On the 0.8 mm shaft of a tiny servo motor sits the first gear of the train, turning at 34,100 rpm and passing up to 0.56 mN m. Taking the gear's lower end as zero, the shaft reaches up 1.2 mm and has a straight knurl 0.86 mm across; the nylon wheel to be driven lies from 1.75 to 2.35 mm, 3.75 mm off the axis, with 42 teeth of module 0.15, 25 degrees pressure angle, profile shift -0.45 and 6.50 mm over the tips. The reduction is 5.25:1, and 300,000 are needed a year.

42 / 5.25 gives 8 teeth. At 25 degrees, fewer than about 11 are undercut, so the profile is shifted outwards by 0.4 modules. The tips measure 1.58 mm and the roots only 0.92.

That root circle rules out a bore through the teeth: a 0.8 mm shaft would leave 0.06 mm of rim. So the shaft is gripped lower down, in a plain hub 2.1 mm across and 1.55 high. Its 0.78 mm bore is 1.2 deep and stops 0.35 below the teeth, and the knurl bites into it. The hub ends 0.2 mm under the wheel, which overlaps it.

The teeth are 1.1 mm long for a 0.6 mm wheel, so the mesh stays full if the pinion is pressed on slightly high or low. It is injection moulded in acetal, which runs well on nylon, with the gate in the middle of the free end.

CAD program (FreeCAD, mm):

```python
"""Motor pinion."""

import FreeCAD as App
import Part
from FreeCAD import Vector
from math import acos, cos, pi, radians, sin, tan

MOTOR_Z = 12.0
PRESSURE_ANGLE = 25
ROOT_BLEND, BACKLASH = 0.3, 0.06  # in modules; each tooth is thinned by the last
MOTOR_PINION = (8, 0.15, 0.4, 0.85, 1.35)  # count, module, shift, addendum, dedendum
FACE_2 = 0.8
FACE_3 = 0.95
WHEEL_GAP = 0.2  # end play brings two wheels 0.12 closer at most, and their bores let the rims tilt by 0.07
GEAR_2_Z = MOTOR_Z + WHEEL_GAP
GEAR_3_Z = GEAR_2_Z + FACE_2 + WHEEL_GAP
WHEEL_1_Z = GEAR_3_Z + FACE_3 + WHEEL_GAP
PINION_Z, PINION_FACE, PINION_HUB_D = 12.6, 1.1, 2.1
PINION_HUB_H = WHEEL_1_Z - WHEEL_GAP - PINION_Z
PINION_GRIP, PINION_PRESS = 1.2, 0.02
MOTOR_SHAFT_D = 0.8


def polar(r, angle):
    return Vector(r * cos(angle), r * sin(angle), 0)


def tip_d(teeth):
    count, module, shift, addendum, dedendum = teeth
    return module * (count + 2 * (addendum + shift))


def toothed(teeth, z):
    """Involute spur outline, with a tooth on +X."""
    count, module, shift, addendum, dedendum = teeth
    alpha = radians(PRESSURE_ANGLE)
    base_r, tip_r = module * count / 2 * cos(alpha), tip_d(teeth) / 2
    root_r = tip_r - (addendum + dedendum) * module
    foot_r = max(base_r, root_r + ROOT_BLEND * module)
    flank_r = (foot_r, foot_r + 0.4 * (tip_r - foot_r), tip_r)

    def half_tooth(r):
        roll = acos(base_r / r)
        return (pi / 2 + 2 * shift * tan(alpha) - BACKLASH) / count + tan(alpha) - alpha - tan(roll) + roll

    foot, tip, pitch = half_tooth(foot_r), half_tooth(tip_r), 2 * pi / count
    arcs = [
        [polar(r, -half_tooth(r)) for r in flank_r],
        [polar(tip_r, -tip), polar(tip_r, 0), polar(tip_r, tip)],
        [polar(r, half_tooth(r)) for r in reversed(flank_r)],
        [polar(foot_r, foot), polar(root_r, pitch / 2), polar(foot_r, pitch - foot)],
    ]
    tooth = [Part.Arc(*points).toShape() for points in arcs]
    edges = [edge.rotated(Vector(0, 0, 0), Vector(0, 0, 1), 360 * k / count) for k in range(count) for edge in tooth]
    return Part.Face(Part.Wire(edges)).translated(Vector(0, 0, z))


pinion = Part.makeCylinder(PINION_HUB_D / 2, PINION_HUB_H)
pinion = pinion.fuse(toothed(MOTOR_PINION, PINION_HUB_H).extrude(Vector(0, 0, PINION_FACE))).removeSplitter()
sink_r = MOTOR_SHAFT_D / 2 + 0.05
pinion = pinion.cut(Part.makeCylinder((MOTOR_SHAFT_D - PINION_PRESS) / 2, PINION_GRIP))
pinion = pinion.cut(Part.makeCone(sink_r, 0, sink_r))

result = pinion
Part.show(result)
```
